In a mower's deck lift, a tie rod turns the rear cross shaft in step with the front one. The lever in question sits on the rear shaft, a steel tube of 28.575 mm outside diameter, and takes the rod's pivot 55 mm from the shaft's axis. It swings 30 degrees either side of upright.

The pivot is a shoulder screw whose M8 end is 13 mm long, 10.2 of it threaded. From the face on which its shoulder seats, there are 28 mm outward to the frame's side plate. Over a 3 g bump the rod pulls with 1,900 N. Clippings and rain reach it. Each machine has one per side, 600 a year in all.

The lever is a flat piece with a round boss, a round eye and straight tangents between them, so a laser cuts the whole outline from S235 plate, and it welds to the tube without care.

The screw sets the thickness. Its thread must find full depth in the lever itself, so I take 12.7 mm and tap the eye M8 right through. That also fits easily before the side plate.

The boss has a 23 mm radius round a 28.875 mm bore. The 0.3 mm of play lets the lever slide along the tube before welding, and 8.6 mm of metal is left round it. The eye's radius is 14 mm. At the tube's edge the rod's 1,900 N acts about 41 mm away: 77 N m on a section some 42 mm deep gives 21 MPa, so the lever is stiff and the two shafts keep in step.

The part in FreeCAD (millimetres):

```python
"""Rear lever."""

import math

import FreeCAD as App
import Part
from FreeCAD import Vector

THICK = 12.7
TIE_L = 55
LIFT_TUBE = 28.575
TUBE_PLAY = 0.3
BOSS_R = 23
EYE_R = 14


def polar(r, angle, centre=(0, 0)):
    return Vector(
        centre[0] + r * math.cos(math.radians(angle)),
        centre[1] + r * math.sin(math.radians(angle)),
        0,
    )


def pear(r1, r2, length):
    """Two circles, at the origin and length up Y, and the tangents between them."""
    lean = math.degrees(math.asin((r1 - r2) / length))
    low, high = [polar(r1, a) for a in (lean, 180 - lean)], [polar(r2, a, (0, length)) for a in (lean, 180 - lean)]
    wire = Part.Wire([
        Part.Arc(low[1], Vector(0, -r1, 0), low[0]).toShape(),
        Part.LineSegment(low[0], high[0]).toShape(),
        Part.Arc(high[0], Vector(0, length + r2, 0), high[1]).toShape(),
        Part.LineSegment(high[1], low[1]).toShape(),
    ])
    return Part.Face(wire)


t = THICK
holes = {TIE_L: 8}
eye = EYE_R

plate = pear(BOSS_R, eye, max(holes)).extrude(Vector(0, 0, t))
plate.translate(Vector(0, 0, -t / 2))
plate = plate.cut(Part.makeCylinder((LIFT_TUBE + TUBE_PLAY) / 2, t + 2, Vector(0, 0, -t / 2 - 1)))
for r, d in holes.items():
    plate = plate.cut(Part.makeCylinder(d / 2, t + 2, Vector(0, r, -t / 2 - 1)))

result = plate
Part.show(result)
```
